400,000 a year: the folding arm of a mini quadcopter, which holds a motor and is also its landing leg. Origin on the vertical pivot at ground level, +x toward the rotor; mm.

Pivot: a fixed post, 4.0 across at the top and 3.87 at the foot, between faces at z = 13.5 and 18.8 (the upper one 10.5 across, the lower one 5.9), in a pocket 9.8 across with its floor at z = 12.5. Stops meet the arm 2.5 either side of its centreline, 4.2 to 5.8 from the pivot. A sprung 120° tooth, nose radius 0.3, presses inward from -x at z = 17.8 to 18.6; it must click in with the arm open and folded 118° anticlockwise.

Motor: 6.0 x 15 can on x = 16, top at z = 23.4, pressed in from above. It must hold harder than the propeller. Blades sweep above z = 25. Two 0.5 leads leave its underside, and must reach the pivot and go down into the body there.

Loads at the rotor: 20 N sideways against a stop, 20 N upward under the foot.

The motor's snap fit settles the material. Four fingers, about 0.8 mm thick, spring 0.2 mm to let the can pass, and 1.5 x 0.8 x 0.2 / 3.4² is a strain of 2%. Nylon takes that, so drum, beam, pod and foot are moulded as one piece in PA6. Slides form the fingers' outside.

The can rests on a shoulder and is gripped by a closed seat, 5.92 mm across and 4 mm long. Barbs on the fingers close over its top edge.

The beam is 5 mm wide and 5.9 mm deep, a channel open below with walls near 0.8 mm. Upward, 20 N x 10.75 mm at the upper face's edge gives about 19 MPa. The leads lie in the channel, where a bulkhead with a 0.85 mm slot grips them, and run on round the hub inside the drum.

The drum is 9.4 mm across, with a tapered bore 0.2 mm over the post. Two notches in its top edge, 0.25 mm deep and 118° apart, take the tooth.

The part in CadQuery (millimetres):

```python
"""Arm. Drum, beam and pod in one; the pivot is the z axis, and the arm lies along +x."""

import math
import cadquery as cq

ARM_L = 16                                               # folding axis to rotor axis
FOLD = 118                                               # every arm folds anticlockwise, to the next side of the body
WALL = 1
DRAFT = 1
FINE_DRAFT = 0.7
PLAY = 0.1                                               # a side, between mouldings
CAP_Z = 18.8
POST_D = 4
PAD_Z = 13.5
DRUM_D, DRUM_Z = 9.4, 12.7
HUB_D = 5.5
FINGER_T = 1
FINGER_GAP = 0.25
TOOTH_R = 0.3
TOOTH_ANGLE = 120
FLUTE_DEPTH, FLUTE_H, FLUTE_RUN_OUT = 0.25, 1.1, 0.8     # the two notches in the drum's top edge
ARM_W, ARM_WALL = 5, 0.8
ARM_Z = CAP_Z - 2 * PLAY                                 # its top, with the end float under the cap
WEB_T = 1.3                                              # from the hub to the drum's wall
DIMPLE_X, DIMPLE_D = 7.6, 0.8
POD_D, WINDOW_Z, WINDOW_W, POD_Z = 7.7, 20, 3.2, 24.6
POD_SIDE = [(3.65, 8.4), (3.3, 5.2), (2.3, 2.4)]         # radius and height, where the pod draws in
FOOT_D, FOOT_H = 3.8, 2.2
RIB_REACH, RIB_Z, SLIT_W = 4.6, 6, 2                     # the lead channel on the pod's inboard side
GUARD_W, GUARD_REACH, GUARD_Z = 4.6, 4.9, 16.2
SEAT_L, CHANNEL_R = 4, 3.8                               # the tight seat at the can's foot, closed all round, and the lead channel's floor outside it
GRIP_X, GRIP_W = (6, 6.8), 0.85                          # a bulkhead in the beam, whose slot grips the two leads
MOTOR_D, MOTOR_L, MOTOR_Z, MOTOR_GRIP = 6, 15, 8.4, 0.08
BARB = 0.2                                               # on each finger, over the can's edge
MOTOR_TOP = MOTOR_Z + MOTOR_L


def lean(height, angle=DRAFT):
    """How far a drafted wall draws in over that height."""
    return height * math.tan(math.radians(angle))


def drafted(x0, x1, y0, y1, z0, z1, angle=FINE_DRAFT):
    """The rectangle at z0, drawn to z1; it narrows on the way, or widens if the angle is negative."""
    if angle < 0:
        grow = lean(abs(z1 - z0), -angle)
        return drafted(x0 - grow, x1 + grow, y0 - grow, y1 + grow, z1, z0, -angle)
    return (
        cq.Workplane("XY", origin=((x0 + x1) / 2, (y0 + y1) / 2, z0))
        .rect(x1 - x0, y1 - y0)
        .extrude(z1 - z0, taper=angle)
    )


def turned(profile):
    """A solid of revolution about z, from (radius, height) points."""
    return cq.Workplane("XZ").polyline(profile).close().revolve(360, (0, 0, 0), (0, 1, 0))


def peg(d, z0, z1, angle=FINE_DRAFT):
    """A round boss or core pin, d across at its root z0, with draft toward z1."""
    return turned([(0, z0), (d / 2, z0), (d / 2 - lean(abs(z1 - z0), angle), z1), (0, z1)])


FINGER_X = -DRUM_D / 2 - FINGER_GAP                      # the face, toward the drum, of the spring that carries the tooth
FLUTE_X = -DRUM_D / 2 + FLUTE_DEPTH                      # the flute's floor


def vee(tip, z0, z1):
    """The shape of the tooth and of its flutes, pointing to +x."""
    half = math.radians(TOOTH_ANGLE / 2)
    point, back = tip + TOOTH_R / math.sin(half) - TOOTH_R, FINGER_X - FINGER_T / 2
    return (
        cq.Workplane("XY", origin=(0, 0, z0))
        .polyline([(point, 0), (back, (point - back) * math.tan(half)), (back, (back - point) * math.tan(half))])
        .close()
        .extrude(z1 - z0)
        .edges("|Z and >X")
        .fillet(TOOTH_R)
    )


def flute():
    """A notch in the drum's top edge; it runs out downward, so that the tooth can slide out below when the body is opened."""
    floor = ARM_Z - FLUTE_H
    bottom = floor - FLUTE_RUN_OUT
    top_x = FLUTE_X + FLUTE_H * FLUTE_DEPTH / FLUTE_RUN_OUT
    slope = (
        cq.Workplane("XZ")
        .polyline([(FLUTE_X - FLUTE_DEPTH, bottom), (top_x, bottom), (top_x, ARM_Z)])
        .close()
        .extrude(DRUM_D / 2, both=True)
    )
    return vee(FLUTE_X, bottom, ARM_Z).cut(slope)


def pod_bore():
    """What the core pin leaves in the pod: the hollow foot, room for the leads, and the motor's bore, tight at its seat and under the fingers' barbs."""
    r = (MOTOR_D - MOTOR_GRIP) / 2
    relief, barb = r + lean(WINDOW_Z - MOTOR_Z - SEAT_L, 0.55), MOTOR_D / 2 - BARB
    return turned([(0, WALL), (0.95, WALL), (1.1, 2.5), (2.3, 5.2), (2.4, MOTOR_Z), (r, MOTOR_Z), (r, MOTOR_Z + SEAT_L),
                   (relief, WINDOW_Z), (r, MOTOR_TOP - 1.2), (r, MOTOR_TOP - 0.26), (barb, MOTOR_TOP - 0.1), (barb, MOTOR_TOP + 0.3), (r + 0.2, POD_Z), (0, POD_Z)])


def pod_crown():
    """The pod's outside above the beam."""
    return turned([(0, ARM_Z), (POD_D / 2, ARM_Z), (POD_D / 2 - 0.05, WINDOW_Z), (POD_D / 2 - 0.2, POD_Z), (0, POD_Z)])


def hub_bore():
    r = POST_D / 2 + PLAY
    return turned([(0, PAD_Z), (r - lean(ARM_Z - PAD_Z, FINE_DRAFT), PAD_Z), (r, ARM_Z - 0.3), (r + 0.3, ARM_Z), (0, ARM_Z)])


ceiling = ARM_Z - ARM_WALL

# pod with its foot
pod = (
    cq.Workplane("XZ")
    .moveTo(0, ARM_Z)
    .lineTo(0, 0)
    .lineTo(FOOT_D / 2 - 0.6, 0)
    .threePointArc((FOOT_D / 2 - 0.23, 0.17), (FOOT_D / 2 - 0.06, 0.55))
    .lineTo(FOOT_D / 2, FOOT_H)
    .lineTo(*POD_SIDE[-1])
    .spline(POD_SIDE[-2::-1], tangents=[(0.65, 1), (0.03, 1)], includeCurrent=True)
    .lineTo(POD_D / 2, ARM_Z)
    .close()
    .revolve(360, (0, 0, 0), (0, 1, 0))
)
arm = pod.union(pod_crown()).translate((ARM_L, 0, 0))

# drum, beam, lead channel and guard lug
drum_foot = DRUM_D / 2 - lean(ARM_Z - DRUM_Z, FINE_DRAFT)
drum = turned([(0, ARM_Z), (DRUM_D / 2, ARM_Z), (drum_foot, DRUM_Z + 0.3), (drum_foot - 0.25, DRUM_Z), (0, DRUM_Z)])
beam = drafted(0, ARM_L, -ARM_W / 2, ARM_W / 2, ARM_Z, DRUM_Z)
rib = drafted(ARM_L - RIB_REACH, ARM_L, -SLIT_W / 2 - ARM_WALL, SLIT_W / 2 + ARM_WALL, ARM_Z, RIB_Z)
lug = (
    cq.Workplane("XY", origin=(ARM_L + GUARD_REACH / 2, 0, ARM_Z))
    .placeSketch(cq.Sketch().rect(GUARD_REACH, GUARD_W).vertices(">X").fillet(0.6))
    .extrude(GUARD_Z - ARM_Z, taper=DRAFT)
)
arm = arm.union(drum).union(beam).union(rib).union(lug)

# the leads' way: open below, through the beam and round the hub
way = peg(DRUM_D - 2 * ARM_WALL, ceiling, DRUM_Z, -FINE_DRAFT)
way = way.union(drafted(0, ARM_L - RIB_REACH, -ARM_W / 2 + ARM_WALL + 0.05, ARM_W / 2 - ARM_WALL - 0.05, ceiling, DRUM_Z, -FINE_DRAFT))
for reach, top in ((CHANNEL_R, ceiling), (2.1, MOTOR_Z)):
    way = way.union(drafted(ARM_L - RIB_REACH - 1, ARM_L - reach, -SLIT_W / 2 + 0.15, SLIT_W / 2 - 0.15, top, FOOT_H - 0.5, -FINE_DRAFT))
for s in (1, -1):
    way = way.cut(drafted(*GRIP_X, *sorted((s * GRIP_W / 2, s * ARM_W / 2)), ceiling, PAD_Z))
way = (
    way.cut(peg(HUB_D, ceiling, PAD_Z))
    .cut(peg(DRUM_D - ARM_WALL, ceiling, ARM_Z - WEB_T))
    .union(peg(HUB_D + 0.5, PAD_Z, DRUM_Z, 0))
)
arm = arm.cut(way).cut(hub_bore()).cut(pod_bore().translate((ARM_L, 0, 0)))

# four windows leave four fingers round the can
window = (
    cq.Workplane("XZ")
    .polyline([(-WINDOW_W / 2, WINDOW_Z), (WINDOW_W / 2, WINDOW_Z), (WINDOW_W / 2 + 0.3, POD_Z + 1), (-WINDOW_W / 2 - 0.3, POD_Z + 1)])
    .close()
    .extrude(POD_D, both=True)
    .edges("|Y and <Z")
    .fillet(0.8)
)
for angle in (45, -45):
    arm = arm.cut(window.rotate((0, 0, 0), (0, 0, 1), angle).translate((ARM_L, 0, 0)))

# detent flutes: open and folded
for angle in (0, -FOLD):
    arm = arm.cut(flute().rotate((0, 0, 0), (0, 0, 1), angle))
arm = arm.cut(peg(DIMPLE_D, ARM_Z, ARM_Z - 0.2, 10).translate((DIMPLE_X, 0, 0)))

result = arm
```
